The lower frame plate of a small camera quadcopter (100 a year) carries eight 4.5 mm hexagon M3 pillars, 45 and 90 mm from its centre on the four axes, and a 30.5 mm M3 square of circuit boards that need cooling air. From the centre of its upper face (front −y), ducts of 57.3 mm outer radius stand about (±63.6, ±63.6), a 35 mm wide battery ends 7 mm below, and its 40.6 mm wide skid pushes up at (±20.3, ±17) beside 2.6 x 5 x 4 mm tabs, with a 16 x 1.2 mm strap round it at y = 0. An XT60 plug, 15.6 x 8.2 x 16 mm with hollows 6.5 mm long and 0.8 mm deep in its flats, lies on edge with the middle of its hollows below (0, 69) and its mouth to the rear, turned 25° toward +x, is held up by a 2.5 x 1 mm cable tie, and must pass up through the plate near y = 27.5; landings bring 100 N, plugging 40 N, and parked cars 70 °C.

The plate is printed in ABS, which stands the heat, with its upper face on the bed so that everything below it grows upward. It is 3 mm thick, and its edges follow arcs of 58.5 mm about the rotors, 1.2 mm outside the ducts, so it blocks no outlet; only two corners of the plug's cradle reach in under the rings, to the outlets' edge. Sockets 0.5 mm deep place and clock the pillars.

Two rails 4 mm high bear on the battery and keep an air gap, which feeds four slots between them; three more on each side draw air from beside the skid. The strap runs straight through rails and saddles in an 18 x 2 mm way. A 17.5 x 15 mm opening passes the plug.

The plug's cradle has cheeks in the hollows, backed by two walls 2.2 x 11 mm. With 40 N on the plug's axis, 7.8 mm below their root, they see 312 / (2 x 44) = 3.5 MPa across the layers.

The model, in CadQuery:

```python
"""Bottom plate. The origin is the centre of its lower face; the upper face is at z = 3."""

import math
import cadquery as cq


def polar(radius, angle, *z):
    return (radius * math.cos(math.radians(angle)), radius * math.sin(math.radians(angle)), *z)


ROTOR_R = 90  # centre to each rotor
OUTER_R = 90  # centre to the outer pillars
INNER_R = 45  # centre to the inner pillars
M3_CLEAR = 3.4
M3_HEAD_CLEAR = 6.2
FIT = 0.2  # play between printed faces
WALL = 1.3  # two beads
LEAD_IN = 0.5
RAIL_H = 4  # air between the pack and the plate
PLATE_T = 3
PILLAR_SINK = 0.5  # depth of the pillars' sockets in the plate
PILLAR_POCKET = 4.7  # across flats; the plate's sockets are FIT wider
PLATE_ARC, PLATE_TIP_R = 58.5, 5
VENT_L, VENT_W, VENT_ROWS = 17, 4.5, (-27, -20, -13, 13)  # air to the speed controller from between the rails
SIDE_VENT_W, SIDE_VENTS = 4, ((26.3, 26), (31.8, 19), (37.3, 12))  # and from beside the skid: x and length
ARM_SLOT_R, ARM_SLOT_L, ARM_SLOT_W = 68, 30, 4
STACK_PITCH = 30.5  # standard hole square of 36 mm boards
STACK_SINK = 0.5
RAIL_X, RAIL_W, RAIL_L = 11, 2, 62
STRAP_WAY = 18
STRAP_WAY_H = 2
SADDLE_L = 24  # bridges the strap's way
LEAD_WAY_W, LEAD_WAY_L, LEAD_WAY_Y = 17.5, 15, 27.5  # the power plug passes it, so the speed controller lifts out with its leads on
TIE_W = 2.5
TIE_T = 1
BED_W = 38
SKID_W = BED_W + 2 * WALL
POST_Y = 17
POST_T = 2.6
TAB_L = 5
POST_X = (BED_W + POST_T) / 2
XT60_T = 8.2
XT60_GRIP_L = 6.5
XT60_GRIP = 0.8
CRADLE_Y, CRADLE_TURN, CRADLE_SEAT, CRADLE_H, CRADLE_T = 69, 25, 0.5, 8, 1.5  # holds it on edge, turned toward the pack's leads
CRADLE_L, CRADLE_GAP = XT60_GRIP_L - 2 * FIT, XT60_T - 2 * XT60_GRIP + FIT
CRADLE_W = CRADLE_GAP + 2 * CRADLE_T
CRADLE_BLOCK_W, CRADLE_BLOCK_L = 13, 11  # over the walls that back its cheeks against the push and pull of plugging
CRADLE = cq.Plane(origin=(0, CRADLE_Y, 0), xDir=polar(1, -CRADLE_TURN, 0), normal=(0, 0, 1))

plate = (
    cq.Workplane("XY")
    .polyline([polar(OUTER_R if k % 2 == 0 else ROTOR_R, 45 * k) for k in range(8)])
    .close()
    .extrude(PLATE_T)
    .polarArray(ROTOR_R, 45, 360, 4)
    .circle(PLATE_ARC)
    .cutBlind(PLATE_T)
    .polarArray(OUTER_R, 0, 360, 4)
    .circle(PLATE_TIP_R)
    .extrude(PLATE_T)
)

# the pack lies against two rails; the strap passes straight through them and through two saddles
plate = (
    plate.rarray(2 * RAIL_X, 1, 2, 1)
    .rect(RAIL_W, RAIL_L)
    .extrude(-RAIL_H)
    .rarray(RAIL_X + SKID_W / 2, 1, 2, 1)
    .rect(SKID_W / 2 - RAIL_X, SADDLE_L)
    .extrude(-RAIL_H)
    .cut(cq.Workplane("XY").rect(SKID_W, STRAP_WAY).extrude(-STRAP_WAY_H))
)

# cradle of the power plug: two walls stand beside it, and their cheeks lie in the hollows of its flats
cradle_top = cq.Workplane(CRADLE).workplane(offset=PLATE_T)
cradle_seat = cq.Workplane(CRADLE).workplane(offset=-CRADLE_SEAT)
block = cradle_top.rect(CRADLE_BLOCK_W, CRADLE_BLOCK_L).extrude(-(PLATE_T + CRADLE_H))
grooves = (  # grooves for its tie
    cradle_top.rarray(CRADLE_W + 2 * TIE_T, 1, 2, 1)
    .rect(2 * TIE_T, TIE_W + 2 * FIT)
    .extrude(-(PLATE_T + CRADLE_H))
)
grip = cradle_seat.rect(CRADLE_GAP, CRADLE_L).extrude(-CRADLE_H)
ends = (
    cradle_seat.rarray(1, 2 * CRADLE_L, 1, 2)
    .rect(XT60_T + 2 * FIT, CRADLE_L)
    .extrude(-CRADLE_H)
)
plate = plate.union(block).cut(grooves).cut(grip).cut(ends)
plate = plate.faces("<Z").edges().chamfer(LEAD_IN)

lead_way = (
    cq.Workplane("XY", origin=(0, LEAD_WAY_Y, 0))
    .rect(LEAD_WAY_W, LEAD_WAY_L)
    .extrude(PLATE_T)
    .edges("|Z")
    .fillet(3)
)
holes = (
    cq.Workplane("XY")
    .polarArray(OUTER_R, 0, 360, 4)
    .circle(M3_CLEAR / 2)
    .polarArray(INNER_R, 0, 360, 4)
    .circle(M3_CLEAR / 2)
    .rarray(STACK_PITCH, STACK_PITCH, 2, 2)
    .circle(M3_CLEAR / 2)
    .rarray(2 * POST_X, 2 * POST_Y, 2, 2)  # for the skid's tabs
    .rect(POST_T + 3 * FIT, TAB_L + 3 * FIT)
    .pushPoints([(0, y) for y in VENT_ROWS])
    .slot2D(VENT_L, VENT_W)
)
for x, length in SIDE_VENTS:
    holes = holes.rarray(2 * x, 1, 2, 1).slot2D(length, SIDE_VENT_W, 90)
# the front arm, where the screw on top of the outer pillar stops the craft's canopy when it is swung open, and the rear one, over the plug, stay whole
holes = holes.rarray(2 * ARM_SLOT_R, 1, 2, 1).slot2D(ARM_SLOT_L, ARM_SLOT_W).extrude(PLATE_T)
plate = plate.cut(lead_way).cut(holes)

sockets = (  # sockets that place and clock the pillars
    cq.Workplane("XY", origin=(0, 0, PLATE_T))
    .pushPoints([(x, 0) for x in (-OUTER_R, -INNER_R, INNER_R, OUTER_R)])
    .polygon(6, PILLAR_POCKET + FIT, circumscribed=True)
    .extrude(-PILLAR_SINK)
)
plate = plate.cut(sockets).cut(sockets.rotate((0, 0, 0), (0, 0, 1), 90))

heads = (
    cq.Workplane("XY", origin=(0, 0, STACK_SINK))
    .rarray(STACK_PITCH, STACK_PITCH, 2, 2)
    .circle(M3_HEAD_CLEAR / 2)
    .extrude(-(STACK_SINK + RAIL_H))
)
result = plate.cut(heads)
```
